Two of these, 15.2 mm apart, link a pair of AA cells to a slide switch on the far side of a plastic wall; one meets a plus pip, the other carries a soldered coil of 4.4 mm inside diameter. From the cell's axis, the well's floor lies 6.95 mm down and is 1.6 mm thick, with a slot 8.2 x 1.3 mm beside the wall and, where the coil comes in, an opening 6.2 mm wide that reaches 8.15 mm from the wall; the wall is 1.7 mm thick and ends 12.25 mm down, and on its far side a rail comes down to 2.95 mm below the axis, under which 3.2 mm wide fingers slide sideways from one terminal to the other, about 10 mm below the axis. Ribs 8.2 mm apart stop a reversed cell's flat end 1.35 mm from the wall, where it must not touch, while a pip at least 1 mm high must; the part goes in from below, bears 3 to 5 N from the cell, and 40,000 are needed a year.

One strip can reach both sides if it hooks under the wall's lower edge. I stamp it from 0.3 mm phosphor bronze and fold it into a clip with a 1.6 mm gap, which pinches the 1.7 mm wall and needs no fastener.

The two legs want different widths. The cell's leg must rise through the slot and between the ribs, so its upper 12 mm is 8 mm wide. The switch's leg is 13 mm wide, which leaves 2.2 mm to its neighbour: enough to insulate, and too narrow for a 3.2 mm finger to fall in. That leg is 8.5 mm long and ends just below the rail.

A dimple 0.6 mm high on the cell's axis brings the contact to about 0.85 mm from the wall. A pip reaches it, and a flat end stops 0.5 mm short. Its foot, 4.2 mm across, also centres the coil. A 1.8 mm pilot hole locates the blank in the die.

CAD program (CadQuery, mm):

```python
"""Switch terminal.

x runs down from the upper end of the cell's leg, 2.85 mm above the cell's axis; z runs from the cell toward the switch.
"""

import cadquery as cq

CELL_Z = 6.95
CLIP_Z = -5.3
STRIP_T, STRIP_R, CLIP_GAP = 0.3, 0.6, 1.6
TERMINAL_W, CLIP_BACK = 13, CLIP_GAP - 2 * STRIP_R
PLUS_W = 8
SWITCH_LEGS, SWITCH_NECK = [14.5, CLIP_BACK, 8.5], 12
DIMPLE_D, DIMPLE_H = 3, 0.6  # it meets a cell's pip or centres a coil
DIMPLE_AT = CLIP_Z + STRIP_R + SWITCH_LEGS[0] - CELL_Z
PILOT_D = 1.8
PILOT_AT = 8
SIDES = (1, -1)


def bent_strip(legs, width):
    """Strip that starts along +x on z = 0 and folds up and back over itself."""
    first, back, last = legs
    outer = STRIP_R + STRIP_T
    return (
        cq.Workplane("XZ")
        .hLine(first)
        .tangentArcPoint((outer, outer))
        .vLine(back)
        .tangentArcPoint((-outer, outer))
        .hLine(-last)
        .vLine(-STRIP_T)
        .hLine(last)
        .tangentArcPoint((STRIP_R, -STRIP_R))
        .vLine(-back)
        .tangentArcPoint((-STRIP_R, -STRIP_R))
        .hLine(-first)
        .close()
        .extrude(width / 2, both=True)
    )


def dimple(at):
    shape = [(0, 0), (DIMPLE_D / 2 + DIMPLE_H, 0), (DIMPLE_D / 2, -DIMPLE_H), (0, -DIMPLE_H)]
    return cq.Workplane("XZ", origin=(at, 0, 0)).polyline(shape).close().revolve(360, (0, 0), (0, 1))


neck = (
    cq.Workplane("XY")
    .pushPoints([(SWITCH_NECK / 2, side * (PLUS_W + TERMINAL_W) / 2) for side in SIDES])
    .rect(SWITCH_NECK, TERMINAL_W)
    .extrude(STRIP_T)
)
pilot = cq.Workplane("XY").center(PILOT_AT, 0).circle(PILOT_D / 2).extrude(STRIP_T)

terminal = (
    bent_strip(SWITCH_LEGS, TERMINAL_W)
    .cut(neck)
    .union(dimple(DIMPLE_AT))
    .cut(dimple(DIMPLE_AT).translate((0, 0, STRIP_T)))
    .cut(pilot)
)

result = terminal
```
